This part holds the return pulley of a toothed belt and sets the belt's tension. Datum: the pulley's axis, which is horizontal.

- It mounts on the side of a steel tube whose face reaches from 40.4 below the axis to 10.4 above. The tube has two M6 threads, 15 below the axis and 50 to either side.
- The belt runs 69.6 out from that face. The pulley turns on a bought stud with an M8 thread 9 long; from the stud's shoulder to the belt's middle is 60.
- The pulley must shift 8 mm each way along the belt, and stay put once set.

Both runs of the belt together pull with up to 1.4 kN. A fitter adjusts it with one spanner, lying beside the machine. Damp and dust, no direct rain. Sixty a year.

A flat plate that slides on the tube holds the pulley. A jack screw is to push it against the belt, so that one spanner sets the tension, but the tube still lacks the lug for this screw. The stud and the belt's line leave 9.6 mm between shoulder and tube, so I take 9.53 mm S235. That is also just enough for the stud's 9 mm of M8 thread, tapped straight into the plate.

Two slots, 15 mm below the stud, let the plate move 10 mm each way. They are 10 mm wide for M6 screws, which leaves 2 mm to level the plate. Thick clamping washers bridge the slots.

Friction holds the setting. Two M6 screws of class 8.8 clamp with about 9 kN each, and at a friction of 0.12 they hold 2.2 kN against the belt's 1.4.

With slots alone, the fitter would have to hold up to 1.4 kN by hand while he tightens the screws. So the plate has an upright lug, 30 x 30 x 6 mm, welded on its face at each end for a jack screw to push on. With two lugs, one plate serves both sides of the machine. The screw pushes 10.5 mm above the plate's face, which bends the lug with about 80 MPa; S235 yields at 235. Each lug is flush with the plate's end, so its outer foot is bevelled to take a weld on that side too.

I ask the tube's designer for a lug 12 mm thick, its near face 95 mm from the axis toward the belt's other pulley, with the plate in mid-travel. In it an M6 x 40 jack screw, 20 mm out from the tube and 15 mm below the axis, pushes on the plate's lug and takes the same 10 mm spanner as the clamping screws. At the slots' ends this leaves 5 mm between plate and lug for the lug's weld, and 3 mm under the screw's head. Without the tube's lug and this screw, one spanner can't tension the belt.

The plate is 160 x 64 mm, long enough to keep metal round both slots. Laser cutting gives the outline and slots in one step. The lugs are welded on all round before the zinc plating, which keeps off the damp.

The model, in build123d:

```python
"""Return plate.

The origin lies on the pulley's axis, in the face toward the belt. x runs along the belt, y points down and z toward the belt.
"""

from build123d import *

X = Vector(1, 0, 0)
Y = Vector(0, 1, 0)
CUT = Mode.SUBTRACT
SIDES = (1, -1)  # the two ways along the belt
HERE = Location()
THICK = 9.53


def spot(at, way, x=None):
    """A place whose z points along way: the seat of a screw's head."""
    way = Vector(way).normalized()
    x = Vector(x) if x else (X if abs(way.X) < 0.9 else Y)
    return Plane(at, x_dir=x - way * x.dot(way), z_dir=way).location


def within(frame, places):
    """Places as the piece that stands at frame sees them."""
    return [frame.inverse() * p for p in places]


TUBE = 50.8
HALF = TUBE / 2
FRAME_X = 870
INSIDE_X = FRAME_X - HALF
BEARER_Z = 800
SHAFT_Z = 815
RETURN_Y = 1280
RETURN_X = INSIDE_X - THICK
RETURN_SLOT, RETURN_TRAVEL, CLAMP_WASHER = 10, 20, 3  # the return plates slide to tension the long belts
LUG, LUG_AT = (6, 30, 30), (77, 10)  # welded on at both ends, clear of the round corners; a jack screw in the tube's lug pushes on one of them
RETURN_BOLTS = [spot((INSIDE_X - THICK - CLAMP_WASHER, RETURN_Y + s * 50, BEARER_Z), -X) for s in SIDES]


def plate(length, width, t, *holes, corner=6):
    """A flat plate about its middle, its top on z = 0. holes: (places, diameter)."""
    with BuildPart() as part:
        with BuildSketch():
            RectangleRounded(length, width, corner)
        extrude(amount=-t)
        for places, d in holes:
            with Locations(*[tuple(p.position)[:2] for p in places]):
                Hole(d / 2)
    return part.part


RETURN_PLATE = spot((RETURN_X, RETURN_Y, SHAFT_Z), -X, Y)

with BuildPart() as slide:
    add(plate(160, 64, THICK, ([HERE], 8)))
    with BuildSketch():
        with Locations(*[tuple(p.position)[:2] for p in within(RETURN_PLATE, RETURN_BOLTS)]):
            SlotCenterToCenter(RETURN_TRAVEL, RETURN_SLOT)
    extrude(amount=-THICK, mode=CUT)
    with Locations(*[(s * LUG_AT[0], LUG_AT[1]) for s in SIDES]):
        Box(*LUG, align=(Align.CENTER, Align.CENTER, Align.MIN))

result = slide.part
```
